The rotating plate on which a robot's user bolts the tool.

- Tool side: ISO 9409-1-160-6-M10, with its face 25 mm ahead of the reducer's output face (z = 0).
- Reducer side: 150 mm spigot, twelve M10 threads on a 126 mm circle, one 8 mm dowel on the same circle.
- The reducer's fixed barrel, 180 mm across, ends at z = −7. Its shaft seal needs shielding from spray and dirt.
- A fixed zeroing probe points inward at z = −9, its tip at 97 mm radius. A fixed pointer for the eye stands 60° from it and ends at z = −20. Both must work with a tool on.
- Load: 2,060 N, 240 mm ahead of the tool face and 270 mm off the axis; twice that in a stop.
- 1,500 pieces a year.

Users bolt tools on and off for years, so the threads and the pin hole are cut in tempered 42CrMo4. The part is turned from a sawn blank, and the whole ISO pattern is cut in one set-up to keep it true.

The twelve reducer screws sit in 18 mm counterbores, 11 mm deep, so their 10 mm heads lie below the tool face. They fit between the 100 mm centring bore and the tool's threads on the 160 mm circle. At about 35 kN each and friction 0.12 they grip with 12 × 35 × 0.12 × 63 = 3,200 N m, against 1,110 N m in a stop. The tool's threads are blind, 18 mm deep, so no spray reaches the seal through them.

A skirt reaches back to z = −19, over the fixed barrel with 1 mm of radial gap, and shields the seal. Its outside is 192 mm across, which leaves the probe 1 mm. Two V-notches, 1.5 mm deep, serve probe and pointer.

CAD program (build123d, mm):

```python
"""Tool flange."""

import math
from collections import namedtuple
from build123d import *

FLANGE_Y = 230
EDGE, LEAD_IN = 0.5, 1
PITCH = {5: 0.8, 6: 1, 8: 1.25, 10: 1.5}
CLEARANCE = {5: 5.5, 6: 6.6, 8: 9, 10: 11}
COUNTERBORE = {6: 11, 8: 15, 10: 18}
DRILL_POINT = 140
DOWEL_D = 8
DOWEL_L = 20
Reducer = namedtuple("Reducer", "ratio pilot_d rear flange_d flange barrel_d front output carrier_d shaft_d columns")
TURN = Reducer(95, 160, 13, 210, 24, 180, 54, 61, 150, 36, 8)
CARRIER_ANGLES = [15 + 30 * k for k in range(12)]
NOSE_Y = 144
POINTER_ANGLE = -66
HOLDER_ANGLE = -126  # the fixed zeroing probe
TOOL_Y = NOSE_Y + TURN.output
TOOL_T, SKIRT_L, TOOL_PILOT_L, TOOL_BORE, TOOL_SCREW_CIRCLE, TOOL_SINK = FLANGE_Y - TOOL_Y, 19, 5, 60, 126, 11
TOOL_DOWEL_ANGLE = 180
TOOL_RINGS, TOOL_GROOVES = [(192, 5), (196, 16)], [(188, 2.5), (189, 4)]  # diameter and end; floor and width
ISO_D, ISO_BORE, ISO_BORE_L, ISO_CIRCLE, ISO_PIN, ISO_PIN_L = 200, 100, 8, 160, 10, 12  # ISO 9409-1-160-6-M10
ISO_ANGLES = [30 + 60 * k for k in range(6)]
MARK_NOTCH = 1.5
SKIRT_NOTCH_L = 14
FLIP = Rot(180, 0, 0)
RADIAL = Rot(0, 90, 0)


def spin(angle):
    return Rot(0, 0, angle)


def around(circle, angles, z=0):
    return [spin(a) * Pos(circle / 2, 0, z) for a in angles]


Turned = namedtuple("Turned", "outer bore grooves recesses", defaults=((), (), ()))


def steps(z, *runs):
    """Cylinders one after another, each (diameter, end) or (diameter, end, chamfer)."""
    points = []
    for d, end, *edge in runs:
        points += [(d, z, *edge), (d, end, *edge)]
        z = end
    return points


def contours(shape, extra=lambda d, inside: 0):
    """Outer and inner contour as (radius, z) with their square edges chamfered; extra gives radial stock, into which a cone runs on."""
    bore = list(shape.bore) or [(0, shape.outer[0][1]), (0, shape.outer[-1][1])]
    given = [(p, False) for p in shape.outer] + [(p, True) for p in reversed(bore)]
    loop = []
    for k, (p, inside) in enumerate(given):
        stock = extra(p[0], inside) * (-1 if inside else 1)
        slopes = [2 * (p[1] - q[1]) / (p[0] - q[0]) for q, _ in (given[k - 1], given[(k + 1) % len(given)]) if q[0] != p[0] and not extra(q[0], inside)]
        loop.append((p[0] / 2 + stock, p[1] + stock * sum(slopes)))
    chains = {False: [], True: []}
    for k, (p, inside) in enumerate(given):
        a, b, c = (Vector(*loop[i % len(loop)]) for i in (k - 1, k, k + 1))
        come, go = b - a, c - b
        edge = min(p[2] if len(p) > 2 else EDGE, 0.45 * come.length, 0.45 * go.length)
        if b.X > 0 and edge > 0.1 and come.cross(go).Z > 0 and abs(come.dot(go)) < 1e-6:
            edge += extra(p[0], inside)
            chains[inside] += [b - come.normalized() * edge, b + go.normalized() * edge]
        else:
            chains[inside].append(b)
    return [(p.X, p.Y) for p in chains[False]], [(p.X, p.Y) for p in reversed(chains[True])]


def half_section(shape):
    outer, bore = contours(shape)
    with BuildSketch(Plane.XZ) as section:
        Polygon(*outer, *reversed(bore), align=None)
        for d, z0, z1 in shape.grooves:
            with Locations((d / 2, z0)):
                Rectangle(20, z1 - z0, align=Align.MIN, mode=Mode.SUBTRACT)
        for d, z0, z1 in shape.recesses:
            with Locations((0, z0)):
                Rectangle(d / 2, z1 - z0, align=Align.MIN, mode=Mode.SUBTRACT)
    return section.sketch


def hole(*profile):
    with BuildPart() as tool:
        with BuildSketch(Plane.XZ):
            Polygon((0, 0), *reversed([(r, -depth) for r, depth in profile]), align=None)
        revolve(axis=Axis.Z)
    return tool.part


def point(d, angle=DRILL_POINT):
    return d / 2 / math.tan(math.radians(angle / 2))


def tap_drill(d, depth, pitch=None):
    """Diameter and full depth of the drilled hole under a blind thread."""
    pitch = pitch or PITCH[d]
    return round(d - pitch + 0.01, 1), depth + 1.6 * pitch


def chamfered(d, edge):
    return [(d / 2 + edge, 0), (d / 2, edge)] if edge else [(d / 2, 0)]


def tapped(d, depth, edge=0):
    core, deep = tap_drill(d, depth)
    return hole(*chamfered(d, edge), (d / 2, depth), (core / 2, depth), (core / 2, deep), (0, deep + point(core)))


def ream_drill(d, depth):
    return d - (0.2 if d <= 13 else 0.5), depth + 1


def reamed(d, depth):
    core, deep = ream_drill(d, depth)
    return hole((d / 2 + EDGE, 0), (d / 2, EDGE), (d / 2, depth), (core / 2, depth), (core / 2, deep), (0, deep + point(core)))


def counterbored(d, sink, depth, edge=0):
    return hole(*chamfered(COUNTERBORE[d], edge), (COUNTERBORE[d] / 2, sink), (CLEARANCE[d] / 2, sink), (CLEARANCE[d] / 2, depth), (0, depth))


TOOL_FLANGE = Turned([(TOOL_RINGS[0][0], -SKIRT_L, 2), *steps(-SKIRT_L, *TOOL_RINGS, (ISO_D, TOOL_T, LEAD_IN))[1:]],
                     steps(-SKIRT_L, (TURN.barrel_d + 2, -TOOL_PILOT_L), (TURN.carrier_d, 0), (TOOL_BORE, TOOL_T - ISO_BORE_L), (ISO_BORE, TOOL_T, LEAD_IN)),
                     [(floor, end - width, end) for (_, end), (floor, width) in zip(TOOL_RINGS, TOOL_GROOVES)])
ISO_THREAD = 18
SKIRT_NOTCHES = [spin(angle) * Pos(TOOL_RINGS[0][0] / 2, 0, -SKIRT_L) * RADIAL for angle in (HOLDER_ANGLE, POINTER_ANGLE)]  # for the probe, and for the eye


def v_notch(start, end):
    """A notch along x under z = 0, with the round end that a pointed cutter leaves."""
    with BuildPart() as notch:
        with BuildSketch(Plane.XY.offset(1)):
            with Locations(((start + end) / 2, 0)):
                SlotCenterToCenter(end - start, 2 * (MARK_NOTCH + 1))
        extrude(amount=-MARK_NOTCH - 0.95, taper=45)
    return notch.part


with BuildPart() as flange:
    revolve(half_section(TOOL_FLANGE), Axis.Z)
    with Locations(*around(TOOL_SCREW_CIRCLE, CARRIER_ANGLES, TOOL_T)):
        add(counterbored(10, TOOL_SINK, TOOL_T, EDGE), mode=Mode.SUBTRACT)
    with Locations(around(TOOL_SCREW_CIRCLE, [TOOL_DOWEL_ANGLE])[0] * FLIP):
        add(reamed(DOWEL_D, DOWEL_L / 2), mode=Mode.SUBTRACT)
    with Locations(*around(ISO_CIRCLE, ISO_ANGLES, TOOL_T)):
        add(tapped(10, ISO_THREAD, EDGE), mode=Mode.SUBTRACT)
    with Locations(*around(ISO_CIRCLE, [0], TOOL_T)):
        add(reamed(ISO_PIN, ISO_PIN_L), mode=Mode.SUBTRACT)
    with Locations(*SKIRT_NOTCHES):
        add(v_notch(-SKIRT_NOTCH_L, 5), mode=Mode.SUBTRACT)

result = flange.part
```
